Two of these members tie the left and right sides of a drone's landing gear together and carry the spray pump. 120 a year are needed, for use in spray and mud.

- Datum: the member's middle. The side rails' axes are at ±215 mm.
- The ends sit in joints bored 14 mm, and must stay 9 mm clear of the rails' axes.
- A vertical M3 bolt crosses each joint at ±194 mm.
- A 2 mm metal tray lies on top and is fixed at ±86 mm. It must be possible to fix it from above alone.
- Tray and pump weigh about 0.5 kg, nearly all of it on the front member; landings reach 3 g.
- The landing gear's legs try to spread, and pull each member with up to 100 N.

Neither load is large. The spreading pull gives 100 N over 41 mm², or 2.4 MPa. On the front member, tray and pump add about 0.9 N m of bending, some 10 MPa at the rivet holes. So strength doesn't set the wall: 1 mm is simply a light stock size that still gives bolts and rivets something to bear on.

I use 6061-T6 tube of 14 × 1 mm, sawn to 412 mm so that it fills the room between the rails' clearances, then drilled and anodised.

The joint bolts need 3.2 mm holes through both walls at ±194 mm. For the tray I choose blind rivets, since they are set from above. Their 4.1 mm holes at ±86 mm go through the upper wall only, and the rivet's tail swells inside the tube. The lower wall stays whole there.

The model, in CadQuery:

```python
"""Cross bar."""

import cadquery as cq

SIDES = (-1, 1)
TUBE_D = 14
TUBE_WALL = 1
TUBE_GAP = TUBE_D / 2 + 2
RAIL_X = 215
BAR_L = 2 * (RAIL_X - TUBE_GAP)
TEE_BOLT = 21
TEE_HOLE = 3.2
TRAY_RIVET_X = 86
RIVET_HOLE = 4.1


def bolt_holes():
    """Holes through both walls of the tube."""
    return (
        cq.Workplane("XY")
        .pushPoints([(s * (RAIL_X - TEE_BOLT), 0) for s in SIDES])
        .circle(TEE_HOLE / 2)
        .extrude(TUBE_D, both=True)
    )


def wall_holes():
    """Holes through the upper wall of the tube."""
    return (
        cq.Workplane("XY")
        .pushPoints([(s * TRAY_RIVET_X, 0) for s in SIDES])
        .circle(RIVET_HOLE / 2)
        .extrude(TUBE_D)
    )


result = (
    cq.Workplane("YZ")
    .circle(TUBE_D / 2)
    .circle(TUBE_D / 2 - TUBE_WALL)
    .extrude(BAR_L / 2, both=True)
    .cut(bolt_holes())
    .cut(wall_holes())
)
```
